On the near side of a knee exerciser, the thigh tube needs an eye for its pivot and an end stop for the knee. The tube is stainless, 18 mm outside and 15.2 mm inside; the pivot axis lies 18 mm in front of the tube's axis and 16 mm before its end. An 8 mm shoulder screw seats 3.5 mm inboard of the tube's middle plane. Its 8 mm shoulder also carries a 1 mm bush flange inboard, a 1.5 mm washer outboard and 0.5 mm of play; the bush is 10 mm outside. A hardened 6 mm pin on the calf circles the pivot at 11.5 mm radius, its tip 1 mm outboard of the middle plane. Its 12 mm boss on the calf's lug ends 3.5 mm inboard of that plane, and the lug's disc 9.5 mm inboard. The pin must be stopped 19 degrees in front of the hipward direction, and run free from there to 151 degrees. The stop takes 31 N m, and no finger may reach it. Yearly need: 1,500.

The shoulder leaves 5 mm for the plate, centred on the tube. I cut it by laser from stainless 304, which welds to the tube and polishes with it. The stop is a blind track milled 4 mm deep and 6.4 mm wide, with 1 mm of floor left, so the pin is covered from outside. A disc of 17 mm radius leaves 2.3 mm of wall round the track. The lug's disc stays 7 mm away, but the pin's boss runs 1 mm from the plate and covers the pin and the track's end where they meet, so no finger gets between them.

The pin presses with 31 N m / 11.5 mm = 2,700 N. Over 3.5 mm of depth and 6 mm of width that is about 130 MPa. The track spans 140 degrees, so the pin meets only the end that stops extension.

A tail reaches 40 mm toward the hip, which makes the foot 54 mm long. With two 1.5 mm fillet welds the stop's moment gives about 30 MPa in the throats. A 25 mm hollow blends disc and tail. The 10 mm eye is reamed after welding, when distortion is over.

The model, in build123d:

```python
"""Tongue. The origin is on the pivot axis, in the plate's outboard face; X points to the hip, Y to the front and Z inboard."""

from math import radians, sin, tan
from build123d import *

OFFSET = 18  # knee and thigh pivot lie this far in front of their tubes
TUBE_D = 18
PLATE_5 = 5  # the plate's thickness
BUSH_D = 10
TONGUE_R = 17
TONGUE_TAIL, TONGUE_TOE, TONGUE_HOLLOW = 40, 5, 25  # its tail spreads the stop's moment along the thigh tube
STOP_LEVER = 11.5
TRACK_WIDE = 6.4
TRACK_DEEP = 4
TRACK_SWEEP = 140


def chain(bends):
    """A face from (start, middle, end) of each arc, with straight lines between them."""
    edges, points = [], [p for bend in bends for p in bend]
    if sum(a.X * b.Y - a.Y * b.X for a, b in zip(points, points[1:] + points[:1])) < 0:
        bends = [bend[::-1] for bend in bends[::-1]]
    for (start, middle, end), following in zip(bends, bends[1:] + bends[:1]):
        if (end - start).length > 1e-6:
            edges.append(Edge.make_three_point_arc(start, middle, end))
        if (following[0] - end).length > 1e-6:
            edges.append(Edge.make_line(end, following[0]))
    return Face(Wire(edges))


def rounded(corners):
    """A polygon of (x, y) or (x, y, corner radius)."""
    points, bends = [Vector(c[0], c[1]) for c in corners], []
    for k, corner in enumerate(corners):
        radius = corner[2] if len(corner) > 2 else 0
        here = points[k]
        back, on = (points[k - 1] - here).normalized(), (points[(k + 1) % len(points)] - here).normalized()
        half = radians(back.get_angle(on)) / 2
        leg, rise = radius / tan(half), radius / sin(half) - radius
        bends.append((here + back * leg, here + (back + on).normalized() * rise if radius else here, here + on * leg))
    return chain(bends)


TRACK_END = 90 + TRACK_SWEEP / 2


def tongue_outline(side):
    foot = TUBE_D / 2 - OFFSET
    with BuildSketch() as outline:
        Circle(TONGUE_R)
        add(rounded([(0, foot), (side * TONGUE_TAIL, foot), (side * TONGUE_TAIL, foot + TONGUE_TOE, 3), (0, TONGUE_R / 2)][::side]))
        fillet(outline.vertices().filter_by_position(Axis.Y, 0, TONGUE_R / 2), TONGUE_HOLLOW)
        split(bisect_by=Plane((0, foot, 0), z_dir=(0, 1, 0)))
        Circle(BUSH_D / 2, mode=Mode.SUBTRACT)  # H7, reamed after welding
    return outline.face()


def track():
    with BuildSketch() as slot:
        SlotArc(Edge.make_circle(STOP_LEVER, start_angle=TRACK_END - TRACK_SWEEP, end_angle=TRACK_END), TRACK_WIDE)
    return slot.face()


side = 1

with BuildPart() as plate:
    extrude(tongue_outline(side), PLATE_5)
    extrude(Plane.XY.offset(PLATE_5) * track(), -TRACK_DEEP, mode=Mode.SUBTRACT)

result = plate.part
```
